Two folding blades are to be carried by a motor that turns at up to 5,400 rpm with 1.5 N·m. From the motor's flat face rise a 5.96 mm pilot, 3 mm high, and two M3 screws pass into it 10 mm either side of the shaft; on the line square to those screws, each blade pivots on a 4 x 16 mm pin 12 mm from the shaft. A blade root is 6 mm thick and 15 mm wide with a round end, and with its washer and spring fills 8.6 mm under a 36 mm cap, which holds the pins' far ends up to 4.5 mm deep. Each blade must swing 180 degrees, stopping parallel to the line of screws at both ends, and pulls outward with 850 N at full speed. The drone flies in spray; we need 240 hubs a year.

One rib can do two jobs here: set the cap's distance and stop the blades. It runs along the line of screws, 8.5 mm wide and 8.6 mm high. Its flanks lie 7.75 mm from the pivots and a root's half width is 7.5 mm, so a blade comes to rest against the rib at either end of its swing.

Under the rib is a 36 mm disc, 4.5 mm thick. The pins are bonded in 4.02 mm blind holes that leave a 0.8 mm floor, so a pin can't work through to the motor. A bonded pin also leaves no press-fit stress beside a hole that is loaded at every start. The hub takes about 470 N of each blade's pull; over 3.5 mm of a 4 mm pin that is 34 MPa on average, with 4 mm of metal outside the hole.

I start from a turned 6061 blank and mill rib, pilot bore and pin holes in one set-up, which keeps both pivots true to the shaft.

CAD program (CadQuery, mm):

```python
"""Propeller hub. Its rib sets the blades' gap and stops them at either end. The pins are bonded in blind holes, and leave no lasting stress in it."""

import cadquery as cq

CLEAR = {2: 2.4, 2.5: 2.9, 3: 3.4, 4: 4.5}  # ISO 273, medium
DOWEL_SLIP = 4.02
SIDES = (1, -1)
HUB_BOLTS = [(10, 0), (-10, 0)]
MOTOR_STUD = 6
HUB_D = 36
HUB_T = 4.5
HUB_RIB = 8.5
HUB_PIN_FLOOR = 0.8
PIVOT = 12
BLADE_T = 6
NYLON_T = 0.8
WAVE_T = 1.8
HUB_GAP = NYLON_T + BLADE_T + WAVE_T

HUB_PINS = [(0, s * PIVOT) for s in SIDES]

seat = cq.Workplane("XY", origin=(0, 0, HUB_T))

hub = (
    cq.Workplane("XY")
    .circle(HUB_D / 2)
    .extrude(HUB_T + HUB_GAP)
    .cut(
        seat.pushPoints([(0, s * (HUB_RIB + HUB_D) / 2) for s in SIDES])
        .rect(2 * HUB_D, HUB_D)
        .extrude(HUB_GAP)
    )
    .faces(">Z")
    .workplane(origin=(0, 0, 0))
    .pushPoints([(0, 0)])
    .hole(MOTOR_STUD)
    .pushPoints(HUB_BOLTS)
    .hole(CLEAR[3])
    .copyWorkplane(seat)
    .pushPoints(HUB_PINS)
    .hole(DOWEL_SLIP, HUB_T - HUB_PIN_FLOOR)
)

result = hub
```
